Needed: the foot of a hose guide on a robot's tool. It joins a carrying plate to two upright bars, between which the hoses run.

Take z up from the foot's lower end, y across the hoses, x along them.
- The bars are 35 mm wide and stand with their inner faces 60 mm apart, at y = ±30. They start at z = 68, and each has holes for M6 at z = 78 and 94, x = 0.
- The plate lies at y = +30 and reaches up to about z = 63. Its M6 holes are at x = 6, z = 20 and 48.
- A snagged hose pulls the bars with 200 N along y, at z = 268.
- All of it counts against the robot's 20 kg payload.

Yearly need: 400.

The bars must stand 60 mm apart and the plate bears on one of the same two sides, so a solid block 60 mm thick serves all three with no further parts. It is sawn from 6061-T6 bar, then drilled and tapped; its sides need no milling. At 55 × 60 × 105 mm it weighs 0.94 kg. Steel would weigh 2.7 kg, out of a 20 kg payload.

The height follows from the holes: the plate's two threads below, the bars' above, and 8 mm of metal over the top one.

In the worse direction the pull tips the block about its lower edge. The moment is 200 × 0.268 = 53.6 N m, which puts about 950 N on the plate's upper screw. An M6 thread in this alloy carries that with 8 mm engaged; I tap these holes 10 mm deep and the bars' 12 mm.

The model, in OpenSCAD:

```openscad
// Guide block.

$fn = 96;
eps = 0.01;

SIZE = 6;  // M6 threads
PITCH = 1;
DRILL_POINT = 140;

YOKE_GAP = 60;
GUIDE_BLOCK = [55, YOKE_GAP, 105];
GUIDE_BAR = [35, 6, 230];
GUIDE_BAR_AT = 68;
STEM_THICK = 12;

GUIDE_BOLTS = [[6, -20], [6, -48]];
GUIDE_BOLT_LENGTH = 20;
BAR_SCREWS = [[0, 10], [0, 26]];  // y up the bar
BAR_SCREW_LENGTH = 16;

// The length of a drill's point
function point_of(drill) = drill / 2 / tan(DRILL_POINT / 2);

// A tapped hole down from z = 0, for a screw that reaches this far into it
module tapped(reach) {
    drill = SIZE - PITCH;
    depth = reach + 2 * PITCH;
    deep = depth + 2 * PITCH;
    rotate_extrude()
        polygon([
            [0, eps],
            [SIZE / 2, eps],
            [SIZE / 2, -depth],
            [drill / 2, -depth],
            [drill / 2, -deep],
            [0, -deep - point_of(drill)]
        ]);
}

module threads(spots, reach) {
    for (spot = spots)
        translate(spot)
            tapped(reach);
}

difference() {
    translate([-GUIDE_BLOCK[0] / 2, -GUIDE_BLOCK[1] / 2, 0])
        cube(GUIDE_BLOCK);

    // Stem bolts
    translate([0, YOKE_GAP / 2, 0])
        rotate([-90, 0, 0])
            threads(GUIDE_BOLTS, GUIDE_BOLT_LENGTH - STEM_THICK);

    // Guide bars, one on each side
    for (turn = [0, 180])
        rotate([0, 0, turn])
            translate([0, -YOKE_GAP / 2, GUIDE_BAR_AT])
                rotate([90, 0, 0])
                    threads(BAR_SCREWS, BAR_SCREW_LENGTH - GUIDE_BAR[1]);
}
```
